The case of a hydraulic breaker has an opening in each side, for an oil fitting and, on one side, a gas valve. The opening weakens the side just behind the mounting flange. We want a reinforcement for it on the outside.

Distances are from the flange's mounting face, along the breaker's axis. The opening is a tapered slot on the axis, with round ends of 16 mm radius at 50 and 18.5 mm radius at 106. It must stay fully open. The side is 8 mm thick and 161 mm deep there, and the two sides are 134.5 mm apart between their middles. The flange's back face is at 20, and the case is welded to it all round.

A sideways pry of 12 kN at the chisel's tip, at 817, bends the case. Blows shake it at 25 a second. 120 a year.

At the slot's widest point the side loses 37 × 8 = 296 mm² of steel. A 4 mm plate, 100 mm deep with the same slot in it, puts back 4 × 63 = 252 mm².

The pry gives 12 kN × 0.711 m = 8.5 kN m at that section, or 63 kN in each side. Over 994 mm² that would be 64 MPa. With the doubler it is 51 MPa. These are static figures, and the shaking from the blows comes on top.

The plate runs from 26 to 140 mm. It starts 6 mm behind the flange to leave room for the weld there, and ends 15.5 mm past the slot. Its corners are rounded to 6 mm so the weld can run round them without a stop.

It is laser-cut from S355, the slot in the same pass. It is symmetrical about the axis, so it fits either side.

The model, in build123d:

```python
"""Port doubler."""

import math
from build123d import *

def polar(radius, angle, centre=(0, 0)):
    return (centre[0] + radius * math.cos(math.radians(angle)), centre[1] + radius * math.sin(math.radians(angle)))


def heading(a, b):
    return math.degrees(math.atan2(b[1] - a[1], b[0] - a[0]))


def lobe(centre, radius):
    """In an outline: a round end about that centre. Other points are (x, y), (x, y, radius) or (x, y, -chamfer)."""
    return (*centre, radius, "lobe")


PORT_HEX = 27
CASE_T = 8
GAS_VALVE_X = 50
BREAKER_PORT_X = 106
TOOL_PIN_X = 390
STOP_PIN_AT = 46
STOP_PIN = (10, 100)
PORT_DOUBLER = (26, 140, 50, 4)


def edges_through(points, closed=True):
    """Lines and arcs through corners, rounded or chamfered, and round lobes."""
    count = len(points)
    sense = math.copysign(1, sum(a[0] * b[1] - a[1] * b[0] for a, b in zip(points, points[1:] + points[:1])))
    lines = []
    for a, b in zip(points, points[1:] + points[:closed]):
        ra, rb = (sense * p[2] if len(p) == 4 else 0 for p in (a, b))
        out = heading(a, b) - 90 - math.degrees(math.asin((rb - ra) / math.dist(a[:2], b[:2])))
        lines.append([Vector(*polar(ra, out, a)), Vector(*polar(rb, out, b))])
    ways = [(b - a).normalized() for a, b in lines]
    corners = {}
    for k in range(not closed, count - (not closed)):
        point, before, after = points[k], lines[k - 1], lines[k]
        if len(point) == 3:
            back = -point[2] if point[2] < 0 else point[2] * math.tan(math.radians(ways[k - 1].get_angle(ways[k])) / 2)
            before[1], after[0] = before[1] - ways[k - 1] * back, after[0] + ways[k] * back
        if len(point) > 2:
            corners[k] = Edge.make_line(before[1], after[0]) if point[2] < 0 else Edge.make_tangent_arc(before[1], ways[k - 1], after[0])
    return [edge for k, line in enumerate(lines) for edge in ([corners[k]] if k in corners else []) + [Edge.make_line(*line)]]


def outline(points):
    face = Face(Wire(edges_through(list(points))))
    return face if face.normal_at().Z > 0 else -face


def rect(x0, y0, x1, y1, radius=0):
    return outline([(x, y, radius) if radius else (x, y) for x, y in ((x0, y0), (x1, y0), (x1, y1), (x0, y1))])


def disc(radius, at=(0, 0)):
    return Face(Wire.make_circle(radius, Plane((*at, 0))))


def pad(sketch, low, high, plane=Plane.XY, mode=Mode.ADD):
    """Extrudes one sketch or several from low to high above the plane."""
    sketches = sketch if isinstance(sketch, list) else [sketch]
    extrude([plane.offset(low) * s for s in sketches], high - low, dir=plane.z_dir, mode=mode)


def pocket(sketch, low, high, plane=Plane.XY):
    pad(sketch, low, high, plane, Mode.SUBTRACT)


def holes(spots, d, low=-300, high=300, plane=Plane.XY):
    pocket([disc(d / 2, spot) for spot in spots], low, high, plane)


def case_side_holes():
    pocket(outline([lobe((GAS_VALVE_X, 0), 16), lobe((BREAKER_PORT_X, 0), PORT_HEX / 2 + 5)]), 0, CASE_T)
    holes([(TOOL_PIN_X, STOP_PIN_AT)], STOP_PIN[0] + 3)


start, end, half, t = PORT_DOUBLER
with BuildPart() as plate:
    pad(rect(start, -half, end, half, 6), 0, t)
    case_side_holes()

result = plate.part
```
